The motor shaft of a robot joint carries an optical code disc at its end; this part holds the disc. Heights are from the top of the circuit board, which the shaft passes through.

The shaft's end is Ø19.95 and stops at 4.8 mm, with a 0.2 mm shim on it. One flat runs along it, 9.3 mm from the axis. A wire tube, Ø14, comes out of the shaft and turns far more slowly. The disc is film, Ø60 × 0.18, with a Ø23 hole, and its underside belongs at 6.1 mm. A magnetic ring, Ø20, turns with the tube from 7.5 mm upward. It is glued to the tube, and is drawn off warm before the hub is taken off.

The shaft runs at 3,030 rpm in both directions. The disc's lines are 0.178 mm apart, so it must run true, and the hub must come off again for service. Tools reach it only from the side. We build 3,000 a year.

Running true is the main demand: lines 0.178 mm apart leave little room for error. The shaft bore, Ø19.97, and the disc's spigot, Ø22.98, each have only 0.02 mm of play. Both are turned about one axis, in 6061-T6, which is light and easy to cut.

An inner lip rests on the shim at 5 mm and so fixes the height. The disc lies on a shoulder at 6.1 mm and is bonded there. The spigot rises 0.6 mm through it and stays 0.8 mm below the magnetic ring. The lip's hole is Ø15.2, which leaves 0.6 mm all round the slow wire tube.

One M3 set screw bears on the shaft's flat, so it cannot slip round and its mark does not spoil the round seat. The hub is Ø28, which gives that screw 4 mm of thread. The lower edge clears the board by 0.4 mm.

CAD program (FreeCAD, mm):

```python
"""Large encoder hub."""

import math
import FreeCAD as App
import Part
from FreeCAD import Vector

LEAD_IN = 0.4
DISC_PLAY = 0.02
RUNNING_PLAY = 0.05
HUB_LOW, HUB_SCREW, SHAFT_OVER, SHIM_THICK, DISC_OVER, DISC_SPIGOT = 0.4, 2.8, 4.8, 0.2, 6.1, 0.6  # above the board


class Module:
    """The sizes of one joint module, and the levels along its axis that follow from them."""

    def __init__(self, rear, tube):
        self.rear, self.tube = rear, tube
        self.end_d = self.rear[0] - RUNNING_PLAY  # bearing and brake sleeve slide over the shaft's end to their seat
        self.disc_bore = self.rear[0] + 3


LARGE = Module(rear=(20, 32, 7), tube=(14, 11))


def chamfered(points):
    """A run of (r, z) points; a third number is the chamfer of that corner."""
    run = []
    for k, (r, z, *size) in enumerate(points):
        for other in (points[k - 1], points[(k + 1) % len(points)]) if size else ():
            share = size[0] / math.dist((r, z), other[:2])
            run.append((r + (other[0] - r) * share, z + (other[1] - z) * share))
        if not size:
            run.append((r, z))
    return run


def section(points):
    """The half section of a round piece, for revolving about z."""
    corners = [Vector(r, 0, z) for r, z in chamfered(points)]
    return Part.Face(Part.makePolygon(corners + corners[:1]))


def drill(shape, places, d, deep):
    """Holes that run from each place down its z."""
    for place in places:
        # starts 1 mm outside, clear of the round face
        hole = Part.makeCylinder(d / 2, deep + 1, Vector(0, 0, -deep))
        shape = shape.cut(hole.transformed(place.toMatrix()))
    return shape


OUTWARD = App.Rotation(Vector(0, 1, 0), 90)


def encoder_hub_section(m):
    """Heights above the board. The lip rests on the shim at the shaft's end; the spigot centres the disc."""
    bore, outer, lip, spigot = (m.end_d + DISC_PLAY) / 2, m.rear[0] / 2 + 4, m.tube[0] / 2 + 0.6, (m.disc_bore - DISC_PLAY) / 2
    return [(bore, HUB_LOW, LEAD_IN), (outer, HUB_LOW), (outer, DISC_OVER), (spigot, DISC_OVER), (spigot, DISC_OVER + DISC_SPIGOT, 0.3),
            (lip, DISC_OVER + DISC_SPIGOT), (lip, SHAFT_OVER + SHIM_THICK), (bore, SHAFT_OVER + SHIM_THICK)]


def hub_screw(m):
    return App.Placement(Vector(m.rear[0] / 2 + 4, 0, HUB_SCREW), OUTWARD)


m = LARGE

piece = section(encoder_hub_section(m)).revolve(Vector(0, 0, 0), Vector(0, 0, 1), 360)
piece = drill(piece, [hub_screw(m)], 3, 6)  # tapped through

result = piece
Part.show(result)
```
